Card trays ride up a sloping belt conveyor and must arrive straight. One of these parts runs along each side of the tray's path. Heights are from the tray's underside, lengths from the part's lower end.
- The tray's flat side is to be guided with 2 mm of clearance over about 1.7 m.
- Corner locks stand 3 mm out from that side, from 84 mm up; they must pass over the part.
- The belts' tops are level with the tray's underside, and the part must not touch them.
- Two 18 mm aluminium rods hold it from behind, at 95 and 1,225 mm, with their axes 20 mm up.
- A flared horn, a separate piece welded to the lower end, leads the trays in.
- Side load 5 N anywhere; it should give no more than about 1 mm.
- No paint where trays rub.
- 60 a year.

A long, straight, smooth face is sheet-metal work: 3 mm 5052, laser cut to 1,730 mm, folded once and left bare. It welds to the aluminium rods.

The face runs from about 7 to 75 mm above the tray's underside. That clears the belts and stays 9 mm below the corner locks.

A flat strip would be far too limp sideways, with a second moment of only 153 mm⁴. Folding a 40 mm lip outward along the top raises it to about 27,500 mm⁴, allowing for the skew bending of an angle. Midway between the rods 5 N then bends it 0.1 mm. The worst place is the upper end, 505 mm past the second rod, where the same push bends it about 0.4 mm and twists it by up to as much again.

The part in CadQuery (millimetres):

```python
"""Guide. x = 0 is the middle of its length, y = 0 its face toward the tray, and z = 0 lies 4.75 mm below the tray's underside."""

import cadquery as cq

GUIDE_T = 3
GUIDE_X = (120, 1850)
GUIDE_Z = (12, 80)
GUIDE_LIP = 40


def make_guide():
    r = GUIDE_T
    outer = r + GUIDE_T
    bottom, top = GUIDE_Z
    return (
        cq.Workplane("YZ")
        .moveTo(GUIDE_LIP, top)
        .lineTo(outer, top)
        .tangentArcPoint((0, top - outer), relative=False)
        .lineTo(0, bottom)
        .lineTo(GUIDE_T, bottom)
        .lineTo(GUIDE_T, top - outer)
        .tangentArcPoint((outer, top - GUIDE_T), relative=False)
        .lineTo(GUIDE_LIP, top - GUIDE_T)
        .close()
        .extrude((GUIDE_X[1] - GUIDE_X[0]) / 2, both=True)
    )


result = make_guide()
```
